The front of a 165 g toy car rides on a loose 12 mm steel ball that must roll in any direction, and this part holds the ball under the chassis. The chassis underside is 15.2 mm above the floor. Taking the ball's centre as datum, M2.5 threads open downward at 7.3 mm to the left and right, and three solder joints at 2.54 mm pitch stand 0.9 mm proud of the underside, 0.9 mm to the rear.

Two sensors hang 6.5 mm down, starting 8.7 mm to the rear. The ball presses up with as much as 16 N when a child plugs in a card, and the car crosses mat edges 1 mm high. There is no lubrication, and the ball should go in without tools. Yearly need: 20,000.

The 16 N should go straight into the chassis, so the ball bears on the middle of a flange that lies against it. Its thickness follows from the heights: 15.2 − 12 − 0.05 = 3.15. A slot 1.4 deep in its back clears the solder joints and leaves 1.75 over the ball.

Four fingers on the diagonals keep the ball in, with 0.15 of play round it. Their lips close to 11.3 across, so each finger gives 0.35 as the ball snaps in. Acetal suits both jobs: it springs back, and it slides dry on steel. The fingers end 1.5 above the floor, which clears a mat edge by 0.5.

Lips that point inward would trap a plain mould. Windows through the flange let blades reach down and form each lip from above, so the injection mould only opens and shuts. The flange is 22 x 15.8, notched front and rear, and stays 0.8 clear of the sensors.

The model, in CadQuery:

```python
"""Caster cage: z = 0 lies against the chassis's underside, and the ball's centre is at (0, 0, -9.2).

+y is to the rear. BALL_Y and RECEIVER_Y count from the wheels' axle.
"""

import math
import cadquery as cq

DRAFT = 1.0
PITCH = 2.54
TYRE_D = 43.6
MOTOR_H = 10.0
AXLE_Z = TYRE_D / 2
BOARD_T = 1.6
BOARD_TOP = AXLE_Z - MOTOR_H / 2
BOARD_Z = BOARD_TOP - BOARD_T
M25_HOLE = 2.7
BALL_D, BALL_Y, BALL_PLAY = 12.0, -52.2, 0.15
CASTER_SPAN = 14.6
FLANGE_L, FLANGE_W, FLANGE_R = 22.0, 15.8, 1.5
FLANGE_NOTCH_W, FLANGE_WAIST = 5.4, 6.0
FLANGE_T = BOARD_Z - BALL_D - 0.05
FINGERS, FINGER_W, FINGER_IN, FINGER_OUT, FINGER_L, FINGER_BARB = 4, 4.8, 4.5, 8.5, 13.7, 0.35
WINDOW_IN, WINDOW_W = 4.3, 2.6  # windows over the fingers' lips
JOINT_ROOM_W, JOINT_ROOM_DEPTH = 2.0, 1.4  # room for the three solder joints, which are an infrared receiver's
RECEIVER_Y = -51.3


def slope(length, angle=DRAFT):
    return length * math.tan(math.radians(angle))


def finger_face():
    """A finger's inner face as (radius, z), from the flange down to its lip."""
    r, centre = BALL_D / 2 + BALL_PLAY, BALL_D / 2 - BOARD_Z
    lip = BALL_D / 2 - FINGER_BARB
    angle = math.acos(lip / r)
    return [(r + slope(-centre), 0), (r, centre - r * math.tan(angle / 2)), (lip, centre - r * math.sin(angle))]


def cage_window():
    """What the mould's blade takes out above one finger's lip."""
    face = finger_face()
    depth = -face[-1][1]
    blade = (
        cq.Workplane("XY")
        .center(WINDOW_IN + FINGER_OUT / 2, 0)
        .rect(FINGER_OUT, WINDOW_W)
        .extrude(-FINGER_L, taper=DRAFT)
    )
    return (
        cq.Workplane("XZ")
        .polyline([(0, 0), *face, (0, -depth)])
        .close()
        .revolve(360, (0, 0), (0, 1))
        .intersect(blade)
    )


def flange_outline(inset):
    """The flange's outline, drawn in by inset all round."""
    notch_y = (FLANGE_WAIST + FLANGE_W) / 2 - inset
    return (
        cq.Sketch()
        .rect(FLANGE_L - 2 * inset, FLANGE_W - 2 * inset)
        .vertices()
        .fillet(FLANGE_R - inset)
        .reset()
        .push([(0, -notch_y), (0, notch_y)])
        .rect(FLANGE_NOTCH_W + 2 * inset, FLANGE_W, mode="s")
        .reset()
        .vertices()
        .filter(lambda v: abs(v.Center().x) < FLANGE_NOTCH_W and abs(v.Center().y) > FLANGE_WAIST)
        .fillet(0.9 - inset)
        .reset()
    )


face, window = finger_face(), cage_window()
lip, lip_z = face[-1]
seat, centre = BALL_D / 2 + BALL_PLAY, BALL_D / 2 - BOARD_Z

# the lip is 0.6 narrower than its window's mouth, so the tapered blade still covers it
beside_lip = (
    cq.Workplane("XZ")
    .polyline([(0, centre), (seat, centre), (seat + slope(FINGER_L + centre), -FINGER_L), (0, -FINGER_L)])
    .close()
    .revolve(360, (0, 0), (0, 1))
    .cut(
        cq.Workplane("XY", origin=(0, 0, centre))
        .rect(2 * FINGER_OUT, WINDOW_W - 0.6)
        .extrude(-FINGER_L)
    )
)

# the seat round the ball, with a lead-in at its mouth
ball_seat = (
    cq.Workplane("XZ")
    .moveTo(0, centre + seat)
    .threePointArc((seat * math.sqrt(0.5), centre + seat * math.sqrt(0.5)), (seat, centre))
    .lineTo(*face[1])
    .lineTo(lip, lip_z)
    .lineTo(lip + 0.02, lip_z - 0.5)
    .lineTo(lip + 0.5, -FINGER_L)
    .lineTo(0, -FINGER_L)
    .close()
    .revolve(360, (0, 0), (0, 1))
)

half_w, finger_h = (FINGER_W + 0.1) / 2, FINGER_L + 1
finger_sides = (
    cq.Workplane("YZ")
    .polyline([
        (-half_w, 0),
        (half_w, 0),
        (half_w - slope(finger_h), -finger_h),
        (slope(finger_h) - half_w, -finger_h),
    ])
    .close()
    .extrude(FINGER_OUT + 1)
)
finger = (
    cq.Workplane("XZ")
    .polyline([
        (FINGER_IN, 0),
        (FINGER_IN + slope(FINGER_L), -FINGER_L),
        (FINGER_OUT - 0.5, -FINGER_L),
        (FINGER_OUT - slope(FINGER_L - 1.5), 1.5 - FINGER_L),
        (FINGER_OUT, 0),
    ])
    .close()
    .extrude(FINGER_W, both=True)
    .intersect(finger_sides)
    .cut(ball_seat)
    .cut(beside_lip)
)

cage = (
    cq.Workplane("XY")
    .placeSketch(
        flange_outline(0),
        flange_outline(slope(FLANGE_T)).moved(cq.Location(cq.Vector(0, 0, -FLANGE_T))),
    )
    .loft()
)
for i in range(FINGERS):
    angle = 45 + i * 360 / FINGERS
    cage = cage.union(finger.rotate((0, 0, 0), (0, 0, 1), angle))
    cage = cage.cut(window.rotate((0, 0, 0), (0, 0, 1), angle))

cage = (
    cage.pushPoints([(0, RECEIVER_Y - BALL_Y)])
    .slot2D(2 * PITCH + JOINT_ROOM_W, JOINT_ROOM_W)
    .cutBlind(-JOINT_ROOM_DEPTH, taper=DRAFT)
    .pushPoints([(-CASTER_SPAN / 2, 0), (CASTER_SPAN / 2, 0)])
    .circle(M25_HOLE / 2)
    .cutBlind(-FLANGE_T)
)

result = cage
```
